Please design the cap that closes the rear left corner of a robot's elbow. Behind it are a motor's amplifier board and its leads, which reach about 40 mm above the seam. The elbow casting ends there in a flat face, cut at 45° to the forearm, with a rounded outline about 175 mm long and 119 mm high. Take the seam as datum, with its origin on the elbow's mid-height, about 118 mm from the outline's front end. The casting has three M4 threads, 8 mm deep, at (99, 28), (99, −28) and (−47, 0). The outside should carry on the casting's rounded surface, since the elbow swings close to people. The cap carries no load beyond knocks, but fitters will take it off often and the screws must stay tight. It lives indoors at 5 to 35 °C. Volume is 1,500 a year.

A doubly curved cap at 1,500 a year suits injection moulding, and PC-ABS takes knocks. The general wall is 2.5 mm. The shell continues the elbow's surface to about 76 mm above the seam, well clear of the leads, and narrows away from the seam so that it leaves the mould along that direction. At the rear end the elbow's own surface would widen by about 0.2 mm over the first 5 mm, inside and out, and catch in the mould. There about the lowest 12 mm of the cap have 1° of draft from the edge up, inside and out. This sets the surface in by 0.5 mm at most, and the edge by 0.15 mm, and keeps the 2.5 mm wall.

Plastic under a screw head creeps and the screw goes slack. Each hole is therefore 6.4 mm wide, to take a pressed-in steel limiter that carries the clamping force to the casting. The screws sit in recesses that open outward through the side, so a driver gets in and the mould needs no slides for them. Round each recess the wall continues as a post. Three 8.8 mm feet stand on the casting and hold the rest of the edge 0.5 mm off, which gives an even seam even if the long edge warps a little.

The model, in build123d:

```python
"""Elbow cover."""

import math
from bisect import bisect
from functools import cache
from itertools import accumulate
from build123d import *

J2_AHEAD = 100
DRAFT = 1.5
COVER_WALL = 2.5
SHOULDER_ROWS = [
    (255, -74.5, 74.5, -74.5, 74.5, 0, 0, 2, 2, 2, 2),
    (270, -74.5, 75, -74.5, 74.5, 0, 0, 2, 2, 2, 2),
    (286, -74.5, 80, -75.5, 75, 10, 0, 2.3, 2, 2, 2.3),
    (300, -73.5, 90, -78, 76.5, 26, 2, 2.9, 2, 2, 2.9),
    (318, -69, 106, -82, 80, 50, 6, 3.7, 2.05, 2.05, 3.7),
    (336, -63, 127, -88, 85, 76, 14, 4.3, 2.1, 2.05, 4.3),
    (354, -55, 148, -97, 89, 100, 28, 4.6, 2.15, 2.05, 4.7),
    (375, -42, 165, -108, 91, 118, 54, 4.6, 2.3, 2.05, 5),
    (395, -27, 173, -116, 92, 126, 76, 4.5, 2.5, 2.1, 5),
    (412, -13, 175, -120, 92, 128, 88, 4.4, 2.7, 2.2, 5),
    (430, 3, 173, -120, 91, 126, 94, 4.3, 2.9, 2.4, 5),
    (446, 19, 167, -120, 89, 122, 97, 4.3, 3.2, 2.7, 5),
    (462, 37, 156, -120, 85, 116, 99, 4.5, 3.6, 3.2, 5),
    (475, 56, 141, -120, 78, 108, 100, 4.7, 4.1, 4, 5),
    (483, 76, 124, -120, 69, 103, 100, 5, 4.6, 4.7, 5),
    (486, 88, 112, -120, 62, 100, 100, 5, 5, 5, 5),
    (487, 96, 104, -120, 56, 100, 100, 5, 5, 5, 5),
]
SHOULDER_SEAM_Z, SHOULDER_SEAM_TILT = 441, 30
ARM_OUTLINE = [(0, 0, 75), (90, 243, -80), (0, 424, 60.5), (37.5, 245, 150)]
ARM_CROWN = [(-2, -0.3), (4, 0.9), (10, 4.5), (16, 10), (22, 17.5), (27, 26.5), (30.7, 36), (32.3, 46)]  # height over the seam, inset
ELBOW_FRONT = 95
ELBOW_ROWS = [
    (-95, -20, -12, 4, -16, 2, 2), (-93, -29, 1, 17, -14, 2.2, 2), (-87, -37, 22, 30, -11, 2.5, 2), (-77, -45, 48, 42, -6, 2.7, 2),
    (-66, -51, 75, 49, -4, 2.7, 2), (-56, -54.5, 93, 53.5, -2, 2.6, 2), (-42, -58, 101.4, 57.5, 0, 2.5, 2), (-20, -60, 100, 60, 0, 2.5, 2), (10, -60, 94, 60, 0, 2.4, 2),
    (54, -60, 79, 60, 0, 2.25, 2), (ELBOW_FRONT, -60, 60, 60, 0, 2, 2), (103, -60, 56, 60, 0, 2, 2),
]
ELBOW_SEAM_X, ELBOW_SEAM_TURN = -42, 45
ELBOW_END = [(-5, 0, 52.6), (60, 0, 96)]  # circles on the seam: the first follows the outline round the rear end, the second clears the rest
FOREARM_ROWS = [
    (88, -60, 60, 60, 0, 2, 2), (100, -60, 60, 60, 0, 2, 2), (122, -63, 60.5, 60, 0, 2.2, 2.2), (152, -72, 62, 60, 0, 2.7, 3), (182, -89, 64, 60, 0, 3.2, 4.2),
    (215, -95, 65, 60, 0, 3.6, 5.4), (270, -95, 65, 59.5, 0, 3.6, 5.8), (330, -95, 65, 57.5, 0, 3.6, 6), (385, -95, 65, 56.5, 0, 3.6, 6), (402, -95, 65, 56.5, 0, 3.6, 6),
    (418, -95, 65, 53.5, 0, 3.6, 6), (432, -94.5, 65, 46.5, 0, 3.6, 6), (443, -91, 65, 36.5, 0, 3.6, 6), (450, -85, 65, 25.5, 0, 3.6, 6), (454, -77, 65, 15, 0, 3.6, 6), (455.5, -68, 65, 6, 0, 3.6, 6),
]
TONGUE_FACE, RIGHT_SEAM, LEFT_SEAM, RIGHT_COVER_REAR, LEFT_COVER_REAR = -57, -70, 35, 156, 101
SCOOP_LOW, SCOOP_HIGH = (334, TONGUE_FACE + 30, 30), (251, 50, -20)  # the two bends of the hollow that the wrist swings in
SCOOP_CROWN = [(0, 0), (20, 0.8), (38, 2.6), (50, 5), (57, 9), (63, 17)]  # height, set-back
SEAM_GAP = 0.5
SCREW_SEAT = 3
RECESS_R = 4.7
POST_R = 6.8
FOOT_R = 4.4
COVER_HOLE = 6.4
ARM_SCREWS = [(50, 439, 16), (28, 340, -18), (2, 246, -2), (34, 121, 16), (64, -20, -18), (-50, 439, 163), (-76, 357, 163), (-104, 255, 176), (-84, 105, -171), (-50, -45, -138)]
SHOULDER_SCREWS = [(47, -57, 0), (45, 55, 8), (-68, 79, 99), (-86, -60, -90), (-167, 0, 180)]
ELBOW_SCREWS = [(99, -28, -40), (99, 28, 40), (-47, 0, 180)]
RIGHT_SCREWS = [(x, way * z, way * turn) for x, z, turn in ((182, 44, 109), (297, 49, 90), (413, 45, 70)) for way in (1, -1)]
LEFT_SCREWS = [(x, way * z, way * 90) for x, z in ((110, 42), (182, 49), (256, 49)) for way in (1, -1)]
SHOULDER_CHEEK = -69


def polar(r, degrees, centre=(0, 0)):
    return centre[0] + r * math.cos(math.radians(degrees)), centre[1] + r * math.sin(math.radians(degrees))


def tangent_way(a, b):
    """The direction of the outward normal on the tangent from circle a to circle b."""
    return math.degrees(math.atan2(b[1] - a[1], b[0] - a[0]) - math.acos((a[2] - b[2]) / math.dist(a[:2], b[:2])))


def chain(circles, inset=0):
    """A closed outline, anticlockwise round circles (x, y, r) that tangents join; a negative r is a hollow bend."""
    circles, edges = [(x, y, r - inset) for x, y, r in circles], []
    for before, this, after in zip(circles[-1:] + circles, circles, circles[1:] + circles[:1]):
        start, end = tangent_way(before, this), tangent_way(this, after)
        sweep = (end - start) % 360 if this[2] > 0 else -((start - end) % 360)
        edges.append(Edge.make_three_point_arc(*(polar(this[2], start + sweep * f, this) for f in (0, 0.5, 1))))
        edges.append(Edge.make_line(polar(this[2], end, this), polar(after[2], end, after)))
    return Wire(edges)


def section(s, u0, u1, v0, v1, ridge0, ridge1, *fullness):
    """Four quarters of superellipses at height s (fullness 2 is an ellipse, 6 nearly square); the full ones lean in from v = 0 by the draft."""
    points = []
    for k in range(48):
        turn = (52.5 + 7.5 * k) % 360
        cos, sin = polar(1, turn)
        n, ridge, v = fullness[int(turn // 90)], ridge1 if sin > 0 else ridge0, v1 if sin > 0 else -v0
        r, u = (abs(cos) ** n + abs(sin) ** n) ** (-1 / n), u1 - ridge if cos > 0 else ridge - u0
        lean = min(math.tan(math.radians(DRAFT)) * min(n - 2, 1) * v, u / 4) * r * abs(sin)
        points.append(Vector(ridge + (u - lean) * r * cos, v * r * sin, s))
    return Wire([Edge.make_spline(points, periodic=True, parameters=list(range(49)))])


def faired(rows, count):
    """Rows at even steps, on curves that pass through the given ones and never overshoot them."""
    steps = [math.hypot(b[0] - a[0], max(abs(q - p) for p, q in zip(a[1:5], b[1:5]))) for a, b in zip(rows, rows[1:])]
    rates = [[(q - p) / h for p, q in zip(a, b)] for a, b, h in zip(rows, rows[1:], steps)]
    slopes = [rates[0], *([2 * p * q / (p + q) if p * q > 0 else 0 for p, q in zip(a, b)] for a, b in zip(rates, rates[1:])), rates[-1]]
    run, out = [0, *accumulate(steps)], []
    for i in range(count):
        k = min(bisect(run, i * run[-1] / (count - 1)), len(steps)) - 1
        t, h = (i * run[-1] / (count - 1) - run[k]) / steps[k], steps[k]
        out.append([(1 + 2 * t) * (1 - t) ** 2 * a + t * (1 - t) ** 2 * h * p + t * t * (3 - 2 * t) * b + t * t * (t - 1) * h * q
                    for a, b, p, q in zip(rows[k], rows[k + 1], slopes[k], slopes[k + 1])])
    return out


def sculpted(rows, wall, plane, count=34):
    """A smooth solid through rows along the plane's normal, or with a wall the room inside it."""
    if wall:
        fine, rows = faired(rows, 900), []
        for row in fine[::9] + fine[-2:]:
            near = [(other, math.sqrt(wall ** 2 - (other[0] - row[0]) ** 2)) for other in fine if abs(other[0] - row[0]) < wall]
            u0, v0 = (max(other[i] + reach for other, reach in near) for i in (1, 3))
            u1, v1 = (min(other[i] - reach for other, reach in near) for i in (2, 4))
            if fine[0][0] + wall < row[0] < fine[-1][0] - wall and min(u1 - u0, v1 - v0) > 6:
                rows.append([row[0], u0, u1, v0, v1, *(u0 + (u1 - u0) * (x - row[1]) / (row[2] - row[1]) for x in row[5:7]), *row[7:]])
    return Solid.make_loft([plane * section(*row) for row in faired(rows, count)])


def along_x(rows):
    """Rows of a link that is symmetric about its horizontal plane, in full."""
    return [(x, right, left, -high, high, ridge, ridge, n_left, n_right, n_right, n_left) for x, right, left, high, ridge, n_left, n_right in rows]


def side(y):
    """The plane at y, with x forward and its own y up; it looks toward -y."""
    return Plane.XZ.offset(-y)


def block(x0, x1, y0, y1, z0, z1):
    return Solid.make_box(x1 - x0, y1 - y0, z1 - z0, Plane((x0, y0, z0)))


def rod(d, z0, z1, at=(0, 0), d1=None):
    """A cylinder along z, or a cone that ends at the diameter d1."""
    plane = Plane((*at, z0))
    return Solid.make_cylinder(d / 2, z1 - z0, plane) if d1 is None else Solid.make_cone(d / 2, d1 / 2, z1 - z0, plane)


SHOULDER_SEAM = Plane((J2_AHEAD, 0, SHOULDER_SEAM_Z), x_dir=(1, 0, 0), z_dir=(0, 0, 1)).rotated((0, -SHOULDER_SEAM_TILT, 0))
ELBOW_SEAM = Plane((ELBOW_SEAM_X, 0, 0), x_dir=(*polar(1, ELBOW_SEAM_TURN), 0), z_dir=(*polar(1, ELBOW_SEAM_TURN + 90), 0))
LEFT_SEAM_PLANE = Plane((0, LEFT_SEAM, 0), x_dir=(1, 0, 0), z_dir=(0, 1, 0))


@cache
def shoulder_skin(wall=0):
    return sculpted(SHOULDER_ROWS, wall, Plane.XY)


@cache
def arm_crown(wall=0):
    """The body of the long cover, standing on its seam."""
    wires, top = [], ARM_CROWN[-1][0]
    for high, inset in ARM_CROWN:
        lean = math.asin(math.sqrt(max(high, 0) / top))
        wires.append(Pos(0, 0, high - wall * math.sin(lean)) * chain(ARM_OUTLINE, inset + wall * math.cos(lean)))
    return Solid.make_loft(wires)


@cache
def elbow_skin(wall=0):
    return sculpted(along_x(ELBOW_ROWS), wall, Plane.YZ, 30)


def scoop(wall=0):
    """The hollow beside the forearm's tongue, in which the wrist swings."""
    wires = []
    for high, back in [(-h, b) for h, b in SCOOP_CROWN[:0:-1]] + SCOOP_CROWN:
        (x0, y0, r0), (x1, y1, r1), lean = SCOOP_LOW, SCOOP_HIGH, abs(high) * math.tan(math.radians(1))
        circles = [(x0 - back, y0 - lean, r0), (500, y0 - lean, r0), (500, 130, 10), (x1 - 50 - back, 120, 10), (x1 - back, y1, r1)]
        wires.append(Pos(0, 0, high) * chain(circles, -wall))
    return Solid.make_loft(wires)


@cache
def forearm_skin(wall=0):
    return sculpted(along_x(FOREARM_ROWS), wall, Plane.YZ, 40).cut(scoop(wall))


def stadium(x, y, turn, r, z0, z1, reach=30, draft=0):
    """A round-ended prism that runs out from (x, y) in the direction turn, and widens upward by the draft."""
    circles, grow = [(x, y, r), (*polar(reach, turn, (x, y)), r)], (z1 - z0) * math.tan(math.radians(draft))
    if draft:
        return Solid.make_loft([Pos(0, 0, z0) * chain(circles), Pos(0, 0, z1) * chain(circles, -grow)], ruled=True)
    return Solid.extrude(Pos(0, 0, z0) * Face(chain(circles)), (0, 0, z1 - z0))


def shoulder_opening(gap=0):
    """Where the shoulder's cover lies, on its seam; the side toward the J2 wall leans by the draft."""
    y, lean = SHOULDER_CHEEK + gap, 70 * math.tan(math.radians(2))
    return Solid.extrude(Face(Wire.make_polygon([(-195, y, gap), (-195, 105, gap), (-195, 105, 70), (-195, y - lean, 70)])), (265, 0, 0))


def side_opening(rear, gap=0):
    """Where a forearm cover lies, on its seam; its rear end leans by the draft."""
    return Solid.extrude(Face(Wire.make_polygon([(rear + gap, -68, gap), (465, -68, gap), (465, -68, 42), (rear + gap - 1, -68, 42)])), (0, 136, 0))


def elbow_opening(wall=0):
    """Where the elbow's cover lies, on its seam, or with a wall the bounds of its room; the rear end leans in by 1 degree of draft."""
    return Solid.make_loft([Pos(0, 0, z) * chain(ELBOW_END, wall + (z - SEAM_GAP) * math.tan(math.radians(1))) for z in (SEAM_GAP - wall, 100)], ruled=True)


@cache
def cover_bodies(name):
    """A cover's outer body, its room, where it lies, and its screws."""
    if name == "arm":
        return arm_crown(), arm_crown(COVER_WALL), block(-200, 200, -200, 600, SEAM_GAP, 50), ARM_SCREWS
    skin, seam, opening, screws = {
        "shoulder": (shoulder_skin, SHOULDER_SEAM, shoulder_opening(SEAM_GAP), SHOULDER_SCREWS),
        "elbow": (elbow_skin, ELBOW_SEAM, elbow_opening(), ELBOW_SCREWS),
        "right": (forearm_skin, side(RIGHT_SEAM), side_opening(RIGHT_COVER_REAR, SEAM_GAP), RIGHT_SCREWS),
        "left": (forearm_skin, LEFT_SEAM_PLANE, side_opening(LEFT_COVER_REAR, SEAM_GAP), LEFT_SCREWS),
    }[name]
    return seam.to_local_coords(skin()), seam.to_local_coords(skin(COVER_WALL)), opening, screws


@cache
def cover_outside(name):
    skin, _, opening, screws = cover_bodies(name)
    with BuildPart() as outside:
        add(skin)
        add([stadium(x, y, turn, RECESS_R, SCREW_SEAT, 70, draft=1) for x, y, turn in screws], mode=Mode.SUBTRACT)
    return outside.part


@cache
def cover_inside(name):
    _, room, _, screws = cover_bodies(name)
    with BuildPart() as inside:
        add(room)
        if name == "elbow":
            add(elbow_opening(COVER_WALL), mode=Mode.INTERSECT)  # the rear end's draft, inside
        add([stadium(x, y, turn, POST_R, -1, 70, draft=1) for x, y, turn in screws], mode=Mode.SUBTRACT)
    return inside.part


def cover_feet(name):
    return [rod(2 * FOOT_R, 0, SEAM_GAP + 0.5, (x, y)) for x, y, _ in cover_bodies(name)[3]]


def cover_screw_holes(name):
    return [rod(COVER_HOLE, -1, SCREW_SEAT + 1, (x, y)) for x, y, _ in cover_bodies(name)[3]]


@cache
def cover(name):
    with BuildPart() as shell:
        add(cover_outside(name))
        add(cover_bodies(name)[2], mode=Mode.INTERSECT)
        add(cover_inside(name), mode=Mode.SUBTRACT)
        add(cover_feet(name))
        add(cover_screw_holes(name), mode=Mode.SUBTRACT)
    return shell.part


result = cover('elbow')
```
